Two of these shafts go in each grinder, 300 a year. Each stands upright in a sealed drum, driven by a toothed pulley, and carries a grinding tool below. Heights are from the lower bearing's underside, up positive.

- Bearings 35 × 72 × 17 mm at 0 to 17 and 64 to 81.
- Pulley, bore 38 mm, from 22 to 64; key 10 × 8 × 32 mm centred at 43.
- Tool holder, bore 30 mm, from -32 to 0; key 8 × 7 × 25 mm centred at -16. An M12 screw with a washer under the holder clamps it against the lower bearing's inner ring.

Torque is 32 Nm, or 164 Nm if one tool jams at the motor's peak. The floor pushes up with 930 N, at worst at the tool's edge, 112 mm off the axis. The shaft turns in its bearings at up to 1,290 rpm, both ways. Fitters must be able to renew the bearings.

Bearing and pulley seats have to run true to each other, so the shaft is turned, milled for its keys, hardened and then ground. I use 42CrMo4.

A 44 mm collar from 17 to 22 parts the lower bearing from the pulley. The pulley's seat is 0.05 mm over 38 mm, for a shrink fit, and the journals are 0.01 mm over 35 mm.

The 30 mm stub begins 1 mm inside the lower bearing and ends 1 mm short of the holder's foot. So the screw clamps the holder against the whole face of the inner ring, and never against the shaft. The screw's hole is plain for its first 24 mm, which gives the screw length to stretch and keeps it tight.

In the hollow stub, 164 Nm gives 164 / 5.06 = 32 MPa in shear, and the off-centre push 930 × 0.112 / 2.53 = 41 MPa in bending, before the keyway's notch.

CAD program (CadQuery, mm):

```python
"""Spindle, upright along z. z = 0 is the floor; the lower bearing's underside, from which the brief counts, is at z = 76."""

import cadquery as cq

PITCH = {3: 0.5, 4: 0.7, 5: 0.8, 6: 1, 8: 1.25, 10: 1.5, 12: 1.75, 16: 2}
CLEAR = {3: 3.4, 4: 4.5, 5: 5.5, 6: 6.6, 8: 9, 10: 11, 12: 13.5, 16: 17}
SLIP = 0.04
K6 = 0.01
BOSS_Z0 = 44  # the tool holder's foot
SCREW_FREE = 24
BORE = 35
WIDE = 17
JOURNAL_D = BORE + K6
LOW_RACE_Z = 76
COLLAR_Z = 93
PULLEY_Z = 98
HIGH_RACE_Z = 140
COLLAR_D = 44
PULLEY_BORE = 38
STUB_D = 30
PULLEY_SEAT = PULLEY_BORE + 0.05  # s6: the pulleys are warmed and shrunk on
STUB_Z0, STUB_Z1 = BOSS_Z0 + 1, LOW_RACE_Z + 1  # the stub's shoulder lies inside the bearing, so the holder clamps the whole face of the inner ring
KEYS = {20: (6, 6, 3.5), 30: (8, 7, 4), 32: (10, 8, 5), 38: (10, 8, 5)}  # DIN 6885: wide, high, depth in the shaft


def turned(*corners):
    """A round piece, through (diameter, z) corners."""
    points = [(d / 2, z) for d, z in corners]
    return cq.Workplane("XZ").polyline(points).close().revolve(360, (0, 0), (0, 1))


def key_seat(d, z, length):
    wide, _, deep = KEYS[d]
    return cq.Workplane("YZ", origin=(d / 2 + 1, 0, z)).slot2D(length, wide, 90).extrude(-(deep + 1))


def screw_hole(d, z, free, depth):
    """Clear of the screw at first, then tapped so deep, with the pilot and the drill's point beyond."""
    pilot = round(d - PITCH[d], 1)
    thread = z + free
    bottom = thread + depth + 2.5 * PITCH[d]
    return turned(
        (0, z),
        (CLEAR[d], z),
        (CLEAR[d], thread),
        (d, thread),
        (d, thread + depth),
        (pilot, thread + depth),
        (pilot, bottom),
        (0, bottom + 0.182 * pilot),
    )


PULLEY_KEY_Z = 119
HOLDER_KEY_Z = 60
HOLDER_KEY, END_THREAD = 25, 25

stub_d = STUB_D - SLIP
top = HIGH_RACE_Z + WIDE

spindle = turned(
    (0, STUB_Z0),
    (stub_d - 2 * 0.5, STUB_Z0),
    (stub_d, STUB_Z0 + 0.5),
    (stub_d, STUB_Z1),
    (JOURNAL_D - 2 * 1, STUB_Z1),
    (JOURNAL_D, STUB_Z1 + 1),
    # From the lower bearing to the upper one.
    (JOURNAL_D, COLLAR_Z),
    (COLLAR_D, COLLAR_Z),
    (COLLAR_D, PULLEY_Z),
    (PULLEY_SEAT, PULLEY_Z),
    (PULLEY_SEAT, HIGH_RACE_Z - 0.5),
    (PULLEY_SEAT - 2 * 0.5, HIGH_RACE_Z),
    (JOURNAL_D, HIGH_RACE_Z),
    (JOURNAL_D, top - 1),
    (JOURNAL_D - 2 * 1, top),
    (0, top),
)

result = (
    spindle
    .cut(key_seat(PULLEY_BORE, PULLEY_KEY_Z, 32))
    .cut(key_seat(STUB_D, HOLDER_KEY_Z, HOLDER_KEY))
    .cut(screw_hole(12, STUB_Z0, SCREW_FREE, END_THREAD))
)
```
